An underwater vehicle of 22.5 kg stands on two runners; this is the right-hand one, five a year. Measured from the floor under the vehicle's middle, x forward, its ends enter two sockets of 16.2 mm bore at x ±241, from z 214 up to a stop at z 241, each with an M5 set bolt. Clamps for 16 mm tube grip it in three places: at x 160, z 32, where it must rise forward at 20°; on an upright length at x 241, z 126 to 156; and round x −241, z 142, where the clamp is made to follow its shape and must not be able to turn. The upright clamp carries a 50 N thruster 66 mm from the tube's axis, and a 4 mm cross dowel at z 141, pointing outboard and 25° forward, stops it turning. The whole weight may land on one runner. It works in salt water and must flood and drain.

Three clamps and two sockets already ask for 16 mm tube, so one bent tube does the whole job. I use 316 stainless for salt water. With all 221 N landing at mid-span, the moment is 221 × 0.482/4 = 27 N m; a 1.5 mm wall gives 117 MPa.

All bends lie in one plane, so the tube never has to be turned in the bender. The sole runs flat for about 219 mm. It rises forward at 20° for the first clamp and aft at 60°. The 30° knee at x −241, z 142 keeps the rear clamp from turning. The front knee's 70 mm radius ends at z 111, below the upright clamp.

The thruster twists the upright by 50 × 0.066 = 3.3 N m, which the dowel can carry alone through its 4.1 mm hole in both walls. A 4 mm hole in the sole's underside lets water in and out, and a 4 mm vent in each upright at z 205 lets air out and in. Without the vents, air would pass only through the 0.2 mm play in the sockets, which a film of water or salt can shut, and the tube holds 110 ml. They sit clear of clamps and sockets and go through the inboard wall alone, where a landing's bending strains the tube least; at most 9 ml of air stays above the two vents.

The model, in CadQuery:

```python
"""Starboard skid. Its origin lies on the floor in the tube's own plane, 194 mm to starboard of the vehicle's middle; x points forward, y to port."""

from math import cos, radians, sin, tan
import cadquery as cq

STARBOARD = -1
PIN_HOLE = 4.1
TUBE = 16
SKID_WALL = 1.5
DRAIN = 4
VENT_Z = 205  # just below the sockets
RAIL_X = 292
RAIL_Z = 249
RAIL_R = 75
CORNER_X = RAIL_X - RAIL_R
POST_ANGLE, POST_INSET = 19, 0.5  # the sockets sit so many degrees round the bent corners of the frame overhead, and so many mm inside its tube's axis
POST_X = CORNER_X + (RAIL_R - POST_INSET) * sin(radians(POST_ANGLE))
SKID_TOP, KNEE_FORE_Z, KNEE_AFT_Z, SLOPE_FORE, SLOPE_AFT, SKID_R, KNEE_R = RAIL_Z - TUBE / 2, 62, 142, 20, 60, 50, 70
SOLE_FORE = POST_X - (KNEE_FORE_Z - TUBE / 2) / tan(radians(SLOPE_FORE))
SOLE_AFT = -POST_X + (KNEE_AFT_Z - TUBE / 2) / tan(radians(SLOPE_AFT))
SKID_PATH = [(-POST_X, SKID_TOP), (-POST_X, KNEE_AFT_Z), (SOLE_AFT, TUBE / 2), (SOLE_FORE, TUBE / 2), (POST_X, KNEE_FORE_Z), (POST_X, SKID_TOP)]
SKID_RADII = [SKID_R, SKID_R, SKID_R, KNEE_R]
TOE = 25
BOW_THRUSTER_Z = 141


def skid_line():
    path = cq.Workplane("XZ").moveTo(*SKID_PATH[0])
    for before, corner, after, radius in zip(SKID_PATH, SKID_PATH[1:], SKID_PATH[2:], SKID_RADII):
        knee = cq.Vector(*corner)
        back = (cq.Vector(*before) - knee).normalized()
        ahead = (cq.Vector(*after) - knee).normalized()
        setback = radius / tan(back.getAngle(ahead) / 2)
        start = knee + back * setback
        end = knee + ahead * setback
        path = path.lineTo(start.x, start.y).tangentArcPoint((end.x, end.y), relative=False)
    return path.lineTo(*SKID_PATH[-1]).wire()


def skid_pin(side):
    """Where a bow thruster's dowel enters the front upright."""
    return cq.Plane(
        origin=(POST_X, 0, BOW_THRUSTER_Z),
        xDir=(0, 0, 1),
        normal=(sin(radians(TOE)), side * cos(radians(TOE)), 0),
    )


tube = (
    cq.Workplane("XY", origin=(-POST_X, 0, SKID_TOP))
    .circle(TUBE / 2)
    .circle(TUBE / 2 - SKID_WALL)
    .sweep(skid_line())
)

pin_hole = cq.Workplane(skid_pin(STARBOARD)).circle(PIN_HOLE / 2).extrude(TUBE, both=True)

skid_drain = (
    cq.Workplane("XY", origin=(SOLE_AFT + SKID_R + TUBE, 0, TUBE / 2))
    .circle(DRAIN / 2)
    .extrude(-TUBE)
)

# on the inboard side
skid_vents = (
    cq.Workplane("XZ", origin=(0, 0, VENT_Z))
    .pushPoints([(POST_X, 0), (-POST_X, 0)])
    .circle(DRAIN / 2)
    .extrude(-TUBE)
)

result = tube.cut(pin_hole).cut(skid_drain).cut(skid_vents)
```
